When a crew fits a drone's wing, a carbon tube of 16 mm outside and 14 mm inside has to find a blind socket of 16.1 mm bore by feel. This part finishes the tube's inner end and guides it in. With the wing home, the tube's end stops 7.7 mm short of the socket's bottom; it goes 0.5 mm further in for a moment, to let the wing's lock click. The part carries no flight load, only knocks and rubbing as the wing is fitted, and must stay on the tube for good. Each aircraft has two, so 400 are needed a year.

A square-cut carbon tube would catch on the socket's rim and fray. A cone in front of it cures both, provided that the tube's outer edge is rounded as well.

The cone is 6 mm long, which leaves 1.7 mm before the socket's bottom, and 1.2 mm while the lock clicks. It narrows from 15.8 to 11.8 mm, so its tip enters the 16.1 mm bore even when held about 2 mm off centre. Its wide end is 0.2 mm smaller than the tube, so it never rubs ahead of it. But the tube's edge then stands 0.1 mm proud, and the cone has 0.15 mm of play each way in the bore where the tube has 0.05 mm, so a square edge could still catch by 0.1 mm, or by 0.2 mm if the plug is bonded off centre. The tube's outer edge must be rounded by 0.3 mm with fine abrasive paper before the plug is bonded in.

Behind the cone a plug of 13.8 mm reaches 8 mm into the tube and is bonded there, with 0.1 mm all round for adhesive. A 9.8 mm bore runs right through and leaves the plug a 2 mm wall, which saves weight. Sintered PA12 is tough, softer than the socket, and needs no tool.

The cone's tip, which takes the knocks, sets the bore's size. It has a rim 1 mm thick, as it should in sintered PA12. A 10.8 mm bore would save about 0.2 g more, but leave the tip only 0.5 mm, and it would chip.

CAD program (CadQuery, mm):

```python
"""Main spar nose."""

import cadquery as cq


def turned(*corners):
    """A solid of revolution about z from (r, z) corners."""
    return cq.Workplane("XZ").polyline(corners).close().revolve(360, (0, 0), (0, 1))


MAIN_D = 16
TUBE_WALL = 1
SPAR_NOSE, SPAR_PLUG = 6, 8  # a cone on each spar finds its socket
d = MAIN_D

r, plug = d / 2 - 0.1, d / 2 - TUBE_WALL - 0.1
# the bore leaves the cone's tip a rim of 1
result = turned(
    (plug - 2, SPAR_PLUG),
    (plug - 2, -SPAR_NOSE),
    (r - 2, -SPAR_NOSE),
    (r, 0),
    (plug, 0),
    (plug, SPAR_PLUG),
)
```
